- Holds and quietens the 600 W mains vacuum motor of a dust-collecting dock, and leads its exhaust out.
- Datum: motor axis, heights from the floor. It hangs from a 3 mm chamber floor whose underside is at 130; ST2.9 × 9.5 screws come down through that floor, on a 94 mm circle at 45°, 135° and so on.
- Motor: 74 diameter from 126 to 102, 60 down to 62, then a 20 mm tail to 55. It blows out downward through the shoulder at 102. Mass 0.82 kg.
- Rubber cups carry the motor: the upper is 79.8 outside and lies under the chamber floor; the lower is 26 outside, 9 high, and needs a seat 3 mm below the tail.
- A dust duct passes below, with its roof at 48.6. It lies under the front of the can (270°), from 20 mm off the axis outward.
- Two mains leads come in from below.
- Warm air, 30,000 rpm whine. 100,000 a year.

To quieten the motor, the exhaust should not leave where it is blown out. The can is a closed cup round the whole motor: air goes down the gap of about 9 mm beside the 60 mm body and leaves through the floor.

PP damps sound better than a stiffer plastic, and the V0 grade suits a mains motor.

- **Size:** 84 mm outside at the top with 2 mm walls, so the 79.8 mm cup just enters. The floor is at 50, 1.4 mm above the duct.
- **Lower seat:** a ring of 26 mm inside diameter, 6 mm high, holds the lower cup.
- **Holes:** twelve of 10 mm stand round that seat. Nine open freely and give 710 mm². The three at the front lie over the duct, where the 1.4 mm gap passes at most 44 mm² each, so the air has about 840 mm² in all. The mains leads enter through two of the nine open holes.
- **Fixing:** four bosses with 9 mm pilot holes take the 6.5 mm of screw that comes through the chamber floor. Short flanges tie them to the wall.

Walls, ring and bosses all follow one draw, so the mould needs no slides.

The part in build123d (millimetres):

```python
"""Motor can. The muffler round the dock's motor. The motor's axis stands at x = 0, y = 24; z is the height from the floor."""

from math import atan2, degrees, hypot, radians, tan
from build123d import *

DRAFT = 0.6                      # on every moulded wall
LEAN = tan(radians(DRAFT))
PILOT = {2.2: 1.7, 2.9: 2.3}     # cored holes for thread-forming screws ST2.2 and ST2.9
LINER_Z = 130
MOTOR_Y, CAN_R, CAN_LOW, CAN_BOLT_R = 24, 42, 50, 47


def poly(*points, r=0):
    with BuildSketch() as sketch:
        Polygon(*points, align=None)
        if r:
            fillet(sketch.vertices(), r)
    return sketch.face()


def link(p, q, w):
    """A bar with round ends from p to q."""
    with BuildSketch() as sketch:
        with Locations(((p[0] + q[0]) / 2, (p[1] + q[1]) / 2)):
            SlotCenterToCenter(hypot(q[0] - p[0], q[1] - p[1]), w, degrees(atan2(q[1] - p[1], q[0] - p[0])))
    return sketch.face()


def prism(outline, a, b, draft=DRAFT, axis="Z"):
    """The outline at level a, drawn to level b and narrowing by the draft. Along X it is in (y, z), along Y in (x, z)."""
    a, b = (-a, -b) if axis == "Y" else (a, b)
    solid = Solid.extrude(Pos(0, 0, a) * outline.faces()[0], (0, 0, b - a))
    if draft:
        solid = solid.draft([f for f in solid.faces() if abs(f.normal_at().Z) < 0.5], Plane((0, 0, a), z_dir=(0, 0, b - a)), draft)
    return {"X": Plane.YZ, "Y": Plane.XZ, "Z": Plane.XY}[axis].location * solid


def post(u, v, d, a, b, draft=DRAFT, axis="Z"):
    """A round post of diameter d at level a, narrowing toward b."""
    start = {"X": (a, u, v), "Y": (u, a, v), "Z": (u, v, a)}[axis]
    plane = Plane(start, z_dir=[(1 if b > a else -1) * (axis == k) for k in "XYZ"])
    if not draft:
        return Solid.make_cylinder(d / 2, abs(b - a), plane)
    return Solid.make_cone(d / 2, d / 2 - abs(b - a) * tan(radians(draft)), abs(b - a), plane)


def rod(u, v, d, a, b, axis="Z"):
    return post(u, v, d, a, b, 0, axis)


def turned(*profile, start=90, angle=360):
    """A profile of (r, z) revolved about z."""
    return Solid.revolve(Rot(0, 0, start) * (Plane.XZ * poly(*profile)), angle, Axis.Z)


def cut(*tools):
    add(list(tools), mode=Mode.SUBTRACT)


def boss(x, y, root, top, screw=2.9):
    return post(x, y, 2 * screw + 0.3 + 2 * LEAN * abs(top - root), root, top)


def pilot(x, y, mouth, end, screw=2.9):
    """A cored pilot hole with a lead-in."""
    r, way = PILOT[screw] / 2 + 0.04, 1 if end > mouth else -1
    return Pos(x, y) * turned((0, mouth), (r + 0.3, mouth), (r, mouth + 0.4 * way), (r - abs(end - mouth) * LEAN, end), (0, end))


def xy(place):
    return place.position.X, place.position.Y


CAN_BOLTS = [xy(Pos(0, MOTOR_Y) * Rot(0, 0, 45 + 90 * k) * Pos(CAN_BOLT_R, 0)) for k in range(4)]

floor = CAN_LOW + 2
with BuildPart() as part:
    add([post(0, MOTOR_Y, 2 * CAN_R, LINER_Z, CAN_LOW), *[boss(x, y, LINER_Z - 1, LINER_Z - 10) for x, y in CAN_BOLTS]])
    add([prism(link(p, (p[0] * 0.85, MOTOR_Y + (p[1] - MOTOR_Y) * 0.85), 8), LINER_Z, LINER_Z - 2, 0) for p in CAN_BOLTS])
    cut(post(0, MOTOR_Y, 2 * CAN_R - 4, LINER_Z, floor), *[pilot(x, y, LINER_Z, LINER_Z - 9) for x, y in CAN_BOLTS])
    add(post(0, MOTOR_Y, 30, floor - 0.5, floor + 6) - post(0, MOTOR_Y, 26, floor + 6, floor - 0.5))
    cut(*[rod(*xy(Pos(0, MOTOR_Y) * Rot(0, 0, 30 * k) * Pos(28, 0)), 10, CAN_LOW - 1, floor + 1) for k in range(12)])

result = part.part
```
